This part holds the small motor that tilts a drone's camera, on the left arm of a U-shaped yoke. Datum: tilt axis and the arm's outer face.

- Motor: 13 mm across, 6.6 mm long, with a 1.4 mm base plate that has a flat 5.8 mm from the axis. It passes through a 14 mm hole in the arm, and its far end must lie 3.0 mm inside the face.
- It must stay on the axis and must not turn under 1.8 mN·m.
- The arm has a raised round pilot, 15.9 mm across and 0.8 high, cut away from 4 mm behind the axis. It is 15.6 mm high, rounded in front to 9.2 mm radius, and ends 18.8 mm behind the axis.
- Two 1.4 x 4 mm screws (heads 2.7 mm) go in 16.5 mm behind the axis, 4.5 above and below.
- A flat motor lead arrives through a slot 11.5 mm behind.
- The motor is fitted to this part first, and both go onto the arm together.

100,000 a year; the whole should be light.

The motor is 6.6 mm long and ends 3.0 mm inside the arm, so its base must sit 3.6 mm outside. With a 1.2 mm wall behind it, the cap stands 4.8 mm proud there. Only a drum of 18.8 mm round the axis needs that height; the rest is 2.8 mm high, which saves mass.

The drum's 16 mm bore fits over the pilot and centres the cap. Inside, a shallow collar of 13.06 mm takes the motor's base. One side of it is flat, 5.83 mm from the axis, and meets the flat on the base, so the torque does not rest on glue alone.

A hollow behind the drum gives the lead its way from slot to motor. At the rear the cap is solid round two sunk screws, with 1.1 mm under their heads. They pull cap and motor onto the arm as one unit.

It is moulded in PC-ABS and draws straight along the axis, without slides.

The part in CadQuery (millimetres):

```python
"""Motor cap. Left side: the drum that carries the pitch motor. The tilt axis is y, x points forward, and the arm's outer face lies at y = 14.2."""

import math
import cadquery as cq

DRAFT = 1.0
BOARD_SCREW = (1.4, 4, 2.7, 1.16)
YOKE_BACK, YOKE_HALF, YOKE_R = -18.8, 17, 9.2
YOKE_ARM = (11.6, 14.2)
YOKE_HIGH = 7.8
CAP_Y = 19
CAP_WALL = 1.2
CAP_SCREW = (-16.5, 4.5)
RING_Y = 11.2
STATOR_FLAT = 5.8
PITCH_MOTOR = (13, CAP_Y - CAP_WALL - RING_Y)


def lean(height, draft=DRAFT):
    return abs(height) * math.tan(math.radians(draft))


def side(y):
    """A workplane at y that faces +y; its local coordinates are (z, x)."""
    return cq.Workplane("ZX", origin=(0, y, 0))


def arm(x0, x1, half, y0, y1):
    """A block from y0 to y1 whose walls lean in by the draft on the way."""
    return side(y0).center(0, (x0 + x1) / 2).rect(2 * half, x1 - x0).extrude(y1 - y0, taper=DRAFT)


def turned(points):
    """A profile in (radius, y), turned about the tilt axis."""
    return cq.Workplane("XY").polyline(points).close().revolve(360, (0, 0, 0), (0, 1, 0))


outer = YOKE_ARM[1]
rim = CAP_Y - 0.5
drum = turned([
    (0, outer),
    (YOKE_R + 0.2, outer),
    (YOKE_R + 0.2 - lean(rim - outer), rim),
    (YOKE_R + 0.125, rim),
    (YOKE_R + 0.125 - 0.5, CAP_Y),
    (0, CAP_Y),
])
cap = arm(YOKE_BACK, 0, YOKE_HIGH, outer, YOKE_HALF).union(drum)

floor = CAP_Y - CAP_WALL
bore = YOKE_R - CAP_WALL
cap = cap.cut(arm(CAP_SCREW[0] + 2.9, 0, YOKE_HIGH - CAP_WALL, outer - 0.1, YOKE_HALF - CAP_WALL))
cap = cap.cut(turned([
    (0, outer - 0.1),
    (bore, outer - 0.1),
    (bore - lean(floor - outer + 0.1), floor),
    (0, floor),
]))

# seat of the motor's base
seat_r = PITCH_MOTOR[0] / 2 + 0.03
flat = STATOR_FLAT + 0.03
half_flat = math.sqrt(seat_r**2 - flat**2)
seat = (
    side(floor - 0.7)
    .circle(PITCH_MOTOR[0] / 2 + 1.7)
    .moveTo(-half_flat, flat)
    .threePointArc((0, -seat_r), (half_flat, flat))
    .close()
    .extrude(CAP_Y - 1 - (floor - 0.7))
)
cap = cap.union(seat)

cap = (
    cap.copyWorkplane(side(YOKE_HALF))
    .pushPoints([(way * CAP_SCREW[1], CAP_SCREW[0]) for way in (1, -1)])
    .cboreHole(BOARD_SCREW[0] + 0.25, BOARD_SCREW[2] + 0.3, YOKE_HALF - (outer + 1.1))
)

result = cap
```
